Black lower face of the scanner slot that runs round a transport robot. Positions in mm from the robot's middle, front at −y.

- Lies on the lower shell's rim, about 624 × 736 over its edge, open inside by 546 × 670.
- Eight posts below it, tapped M5, at (±70, −346), (±285, −165), (±285, 245) and (±79, 346), hold it and the shell down.
- The scanner's Ø56 head comes up through it at (0, −303). The beam passes about 5 mm above its top face at the front edge and must meet nothing.
- Two upright walls are glued on top: one round sides and rear, 598 wide outside, from y −140 to 357; one behind the scanner, its front face at y −266 and 80 wide, slanting back to the sides.
- Cables and the lift fill the middle.
- 300 a year.

This is a flat frame that hides the shell's rim and carries two light walls, so 3 mm black ABS sheet is enough. It is cut in one piece on a CNC router, countersinks included, and glues well to walls of the same plastic. A laser would melt the edges of ABS and give off hydrogen cyanide.

The outline is 616 × 728 mm with R98 corners, just inside the shell's edge. The middle is open like the shell, but at the front the sheet reaches back to y −257. That leaves a 9 mm ledge under the wall behind the scanner, and the opening's edges follow that wall's slant. A Ø60 hole gives the scanner's head 2 mm all round.

Six screw holes are plain, Ø6.6. The two at the nose lie in the scanner's view, and a button head there would use up over half of the 5 mm below the beam. So these are Ø7 and countersunk to Ø11.2, which takes 2.1 of the 3 mm and leaves the heads flush.

CAD program (CadQuery, mm):

```python
"""Slot floor."""

import cadquery as cq

SHELL_OPENING = (546, 670, 60)
LINER_T = 3
LINER_OUTLINE, LINER_LEDGE = (616, 728, 98), 9
NOSE_HOLE_D = 7  # the two screws in the scanner's view are countersunk
BAND_X = 299
BAND_START_Y = -140
SCREEN_X = 40
SCREEN_Y = -266
SHELL_POSTS = [(side * x, y) for x, y in ((70, -346), (285, -165), (285, 245), (79, 346)) for side in (1, -1)]
NOSE_POSTS, OTHER_POSTS = SHELL_POSTS[:2], SHELL_POSTS[2:]
SCANNER_HEAD = (56, 28)
SCANNER_Y = -303
SUNK_HEAD = {4: 8.96, 5: 11.2, 6: 13.44, 8: 17.92, 12: 26.88}

SCREEN_SLANT = cq.Vector(BAND_X - SCREEN_X, BAND_START_Y - SCREEN_Y).normalized()


def liner_opening():
    x, rear, nose = SHELL_OPENING[0] / 2, SHELL_OPENING[1] / 2, SCREEN_Y + LINER_LEDGE
    shoulder = nose + (x - SCREEN_X) * SCREEN_SLANT.y / SCREEN_SLANT.x
    points = [(x, rear), (-x, rear), (-x, shoulder), (-SCREEN_X, nose), (SCREEN_X, nose), (x, shoulder)]
    return (
        cq.Sketch()
        .polygon(points + points[:1])
        .vertices("not >Y")
        .fillet(20)
        .reset()
        .vertices(">Y")
        .fillet(60)
        .reset()
    )


width, length, corner = LINER_OUTLINE
liner = (
    cq.Workplane("XY")
    .box(width, length, LINER_T, centered=(True, True, False))
    .edges("|Z")
    .fillet(corner)
    .cut(cq.Workplane("XY").placeSketch(liner_opening()).extrude(LINER_T))
    .faces(">Z")
    .workplane(origin=(0, 0, LINER_T))
    .pushPoints([(0, SCANNER_Y)])
    .hole(SCANNER_HEAD[0] + 4)
    .pushPoints(OTHER_POSTS)
    .hole(6.6)
    .pushPoints(NOSE_POSTS)
    .cskHole(NOSE_HOLE_D, SUNK_HEAD[5], 90)
)

result = liner
```
